Half of a robot's upper arm needs a smooth cover over its moving joint and leads. From the point where the shoulder's pivot axis (y, towards this half) crosses the arm's centreline (z, to the elbow), a 65 mm wide link lies at y = 50 to 71, from round the pivot to z = 104, an 82 mm joint housing that can carry the cover runs from z = 104 to 185, and the other half meets it at y = 0. While the arm swings ±110°, a ball-shaped cowl of 76 mm radius, ending at y = 43, stands still, as does the 98 mm housing of the joint before, which begins 64 mm from the pivot, opposite the elbow when the arm is straight, and stands out of the flat side of the robot's chest, 78.5 mm from the pivot; at z = 258 the elbow's cover begins, 52 mm in radius, and turns. It carries no load but knocks; 100 are needed a year.

The shape is curved both ways, with ribs and screw wells inside. For 100 a year it is printed in PA12 powder, with a 2.5 mm wall.

Two 4 mm ribs, bored to 82 mm, sit on the joint housing at z = 114 and 164. Four screws at x = ±47 pull the halves together. This half stops 0.3 mm short of the middle plane, so the ribs grip before the edges meet.

At the pivot the shell reaches out to y = 81 mm, clear of the link. It narrows to a round end of 53 mm radius at z = 257, 1 mm before the turning elbow cover.

Round the cowl it is cut back to a radius of 80 mm and to y = 44.5. Two throats, at 70° to the arm, keep it off the fixed housing at both ends of its swing. It doesn't get that far, because the chest is in the way: at 100° the shell's side, 59 mm out at z = 116, lies 59 cos 10° + 116 sin 10° = 78 mm towards it, and touches. No other cover would cure that, for at 110° the bare joint housing would be in the chest too: at z = 130 its side lies 41 cos 20° + 130 sin 20° = 83 mm towards it. Before the arm runs, its controller must be set to stop the swing at 95° beside the chest. That is 15° short of the brief, and the lead engineer has to choose between living with it and a narrower chest; the throats are cut for 110° and suit both.

The part in CadQuery (millimetres):

```python
"""Upper arm outer shell."""

import math
import cadquery as cq

SEAM = 0.3  # half the gap between two covers
TAPPING_HEAD = {2.9: (5.6, 2.4, 2.2, 3.3)}  # diameter, height, pilot hole, clearance hole
LIMIT = 110  # of the shoulder's bending joint
J25_OD, J25_BEARING = 98, 60
J20_OD = 82
SHOULDER_NECK = 9 + 5 + 1 + J25_OD / 2
SHELL_WALL, RIB_T, BOSS_D = 2.5, 4, 9
UPPER_ARM_ROWS = ((0, 76, 81, 2), (30, 72, 80, 2.2), (65, 66, 78.5, 2.5), (100, 61, 77.8, 2.8), (140, 57, 65, 2.3), (200, 55, 57, 2.1), (257, 53, 53, 2))
COWL_Y = 43
COWL_GAP = 4


def sin(a):
    return math.sin(math.radians(a))


def cos(a):
    return math.cos(math.radians(a))


def half_oval(s, a, b, n, base):
    """Half a section across the arm at s: a deep, b wide, n 2 for an ellipse and more for a fuller one."""
    fine = [cq.Vector(a * math.copysign(abs(cos(t / 2)) ** (2 / n), cos(t / 2)), base + (b - base) * abs(sin(t / 2)) ** (2 / n) * (0 < t < 360), s) for t in range(361)]
    run = [0]
    for p, q in zip(fine, fine[1:]):
        run.append(run[-1] + (q - p).Length)
    points = [fine[0]]
    for k in range(1, 14):
        d = run[-1] * k / 14
        i = sum(r <= d for r in run) - 1
        points.append(fine[i] + (fine[i + 1] - fine[i]) * ((d - run[i]) / (run[i + 1] - run[i])))
    points.append(fine[-1])
    tangents = [cq.Vector(0, run[-1] / 14, 0), cq.Vector(0, -run[-1] / 14, 0)]
    curve = cq.Edge.makeSpline(points, tangents=tangents, parameters=list(range(15)), scale=False)
    return cq.Wire.assembleEdges([curve, cq.Edge.makeLine(points[-1], points[0])])


def even(rows, count=26):
    """Rows at even steps, on curves through the given ones that never overshoot."""
    steps = [math.hypot(b[0] - a[0], max(abs(b[1] - a[1]), abs(b[2] - a[2]))) for a, b in zip(rows, rows[1:])]
    rates = [[(v - u) / h for u, v in zip(a, b)] for a, b, h in zip(rows, rows[1:], steps)]
    slopes = [rates[0], *([2 * p * q / (p + q) if p * q > 0 else 0 for p, q in zip(a, b)] for a, b in zip(rates, rates[1:])), rates[-1]]
    out = []
    for i in range(count):
        s, k = i * sum(steps) / (count - 1), 0
        while k < len(steps) - 1 and s > steps[k]:
            s, k = s - steps[k], k + 1
        t, h = s / steps[k], steps[k]
        out.append([(1 + 2 * t) * (1 - t) ** 2 * a + t * (1 - t) ** 2 * h * p + t * t * (3 - 2 * t) * b + t * t * (t - 1) * h * q for a, b, p, q in zip(rows[k], rows[k + 1], slopes[k], slopes[k + 1])])
    return out


def limb(rows, wall=0):
    """The +y half of a limb lofted along z, closed round the joint at 0. With a wall: the room inside."""
    def lean(k, i):
        a, b = rows[max(k - 1, 0)], rows[min(k + 1, len(rows) - 1)]
        return math.hypot(1, (b[i] - a[i]) / (b[0] - a[0])) if rows[k][0] else 1
    laid = [(s, a - wall * lean(k, 1), b - wall * lean(k, 2), n) for k, (s, a, b, n) in enumerate(rows)]
    over = 1 if wall else 0  # the room runs out through the open end and the parting plane
    _, a, b, n = laid[0]
    dome = [(-a * sin(t), a * cos(t), b * (1 - sin(t) ** n) ** (1 / n), n) for t in range(84, 0, -12)]
    s, *end = laid[-1]
    laid = [*dome, *laid[:-1], (s + over, *end)]
    return cq.Workplane(obj=cq.Solid.makeLoft([half_oval(*row, -over) for row in even(laid)]))


# the diameter that the ribs close on, where they stand, how far out their screws are
CORE, RIBS, SCREW_X = J20_OD, (114, 164), 47
SHELL_SEAT = 4


def shell_screws(y, d, depth):
    """Cylinders on the four screw axes, from y outwards."""
    return (
        cq.Workplane("XZ", origin=(0, y, 0))
        .pushPoints([(s * SCREW_X, z) for z in RIBS for s in (1, -1)])
        .circle(d / 2)
        .extrude(-depth)
    )


slot = (
    cq.Workplane("XZ")
    .sphere(UPPER_ARM_ROWS[0][1] + COWL_GAP)
    .intersect(cq.Workplane(origin=(0, -5, 0)).box(180, COWL_Y + 1.5 + 5, 180, centered=(True, False, True)))
)
# throats for the output and the housing of the joint before, at both ends of the range
throat = (
    cq.Workplane()
    .circle(J25_BEARING / 2 + 6)
    .extrude(115)
    .union(cq.Workplane(origin=(0, 0, SHOULDER_NECK)).circle(J25_OD / 2 + 1).extrude(50))
)
for s in (1, -1):
    slot = slot.union(throat.rotate((0, 0, 0), (0, 1, 0), s * (180 - LIMIT)))

# the room inside, with two ribs and four screw bosses left standing
room = limb(UPPER_ARM_ROWS, SHELL_WALL)
for z in RIBS:
    room = room.cut(cq.Workplane(origin=(0, 0, z - RIB_T / 2)).circle(170 / 2).circle(CORE / 2).extrude(RIB_T))
room = room.cut(shell_screws(-2, BOSS_D, 90))

result = (
    limb(UPPER_ARM_ROWS)
    .cut(room)
    .cut(slot)
    # the screws draw the halves onto the core
    .cut(cq.Workplane(origin=(0, -1, 0)).box(180, 1 + SEAM, 600, centered=(True, False, True)))
    .cut(shell_screws(0, TAPPING_HEAD[2.9][3], SHELL_SEAT))
    .cut(shell_screws(SHELL_SEAT, 6.2, 80))
)
```
